Three of these gears share the torque of a small planetary wheel drive, spaced 120° apart on the carrier. Each meshes with a central pinion of 9 teeth and a fixed ring of 84, both module 0.8 and 20°, and its axis lies 18.8 mm from the drive's axis. The ring's mesh is standard, without profile shift; the pinion has a shift of +0.54, which suits its mesh to the 18.8 mm.

It runs on a drawn-cup needle bearing, 10 mm outside and 9 mm wide, which must be pressed in. Taking the front thrust washer's face as z = 0, the rear washer's face is at z = 10.3; both washers are 14 mm across.

At peak the pin takes 305 N, about half from each mesh, and the drive runs both ways. The gear turns at 511 r/min on its pin, in grease, for 6,000 h. We need 30,000 a year.

Ring and orbit fix the tooth count: 84 - 2 × 18.8/0.8 = 37. The tips are then 31.2 mm across. Neighbouring planets stand 18.8 × √3 = 32.56 mm apart, so they pass with 1.36 mm between them.

The gear is turned from 16MnCr5 bar, hobbed, and case hardened, because the small pinion loads the flanks heavily. A tooth is only about 1.2 mm thick at the pitch circle, so the case must be shallow, about 0.2 mm, to leave a tough core. Each tooth is thinned by 0.04 mm for backlash.

Width is 10 mm, which uses the space between the washers and leaves 0.3 mm of end play. The bore is ground to 9.99 mm to grip the needle cup, with a 0.3 mm chamfer at each end to lead it in. The body stays solid; bore and faces are ground after hardening.

The model, in build123d:

```python
"""Planet."""

import math
from build123d import *

CUP_GRIP = 0.01
MODULE = 0.8
PRESSURE_ANGLE = 20
BACKLASH = 0.04
PLANET_TEETH = 37
PLANET_TIP = MODULE * (PLANET_TEETH + 2)
PLANET_WIDTH = 10
NEEDLE_OD = 10


def polar(radius, degrees):
    return radius * math.cos(math.radians(degrees)), radius * math.sin(math.radians(degrees))


def section(*points):
    """Half section through the axis from (diameter, z) corners; a third number rounds that corner."""
    with BuildSketch(Plane.XZ) as half:
        with BuildLine():
            Polyline(*[(p[0] / 2, p[1]) for p in points], close=True)
        make_face()
        for d, z, radius in (p for p in points if len(p) == 3):
            fillet(half.vertices().sort_by_distance((d / 2, z, 0))[0], radius)
    return half.sketch


def flank(teeth, radius, shift=0.0, thinning=BACKLASH):
    """Half the angle that an involute tooth spans at this radius, in degrees."""
    alpha, pitch = math.radians(PRESSURE_ANGLE), MODULE * teeth / 2
    at = math.acos(min(pitch * math.cos(alpha) / radius, 1))
    thickness = MODULE * (math.pi / 2 + 2 * shift * math.tan(alpha)) - thinning
    return math.degrees(thickness / 2 / pitch + math.tan(alpha) - alpha - math.tan(at) + at)


def toothed(teeth, root, tip, plane, shift=0.0, thinning=BACKLASH):
    """A gear's outline with a tooth on +x; root and tip are diameters."""
    start = max(root / 2, MODULE * teeth / 2 * math.cos(math.radians(PRESSURE_ANGLE)))
    radii = [start + (tip / 2 - start) * share for share in (0, 0.15, 0.4, 0.7, 1)]
    halves = [flank(teeth, r, shift, thinning) for r in radii]
    step, edges = 360 / teeth, []
    for middle in (step * k for k in range(teeth)):
        up = [polar(r, middle - half) for r, half in zip(radii, halves)]
        down = [polar(r, middle + half) for r, half in zip(radii, halves)][::-1]
        edges += [Edge.make_spline([Vector(p) for p in up]), Edge.make_three_point_arc(up[-1], polar(tip / 2, middle), down[0]), Edge.make_spline([Vector(p) for p in down])]
        edges.append(Edge.make_three_point_arc(down[-1], polar(root / 2, middle + step / 2), polar(start, middle + step - halves[0])))
    return plane * Face(Wire(edges))


bore = NEEDLE_OD - CUP_GRIP  # about 10 M6, which leaves the needles 0.005 to 0.04 of play on an m6 pin
with BuildPart() as planet:
    extrude(toothed(PLANET_TEETH, MODULE * (PLANET_TEETH - 2.5), PLANET_TIP, Plane.XY), PLANET_WIDTH)
    revolve(section((0, 0), (bore + 0.6, 0), (bore, 0.3), (bore, PLANET_WIDTH - 0.3), (bore + 0.6, PLANET_WIDTH), (0, PLANET_WIDTH)), Axis.Z, mode=Mode.SUBTRACT)

result = planet.part
```
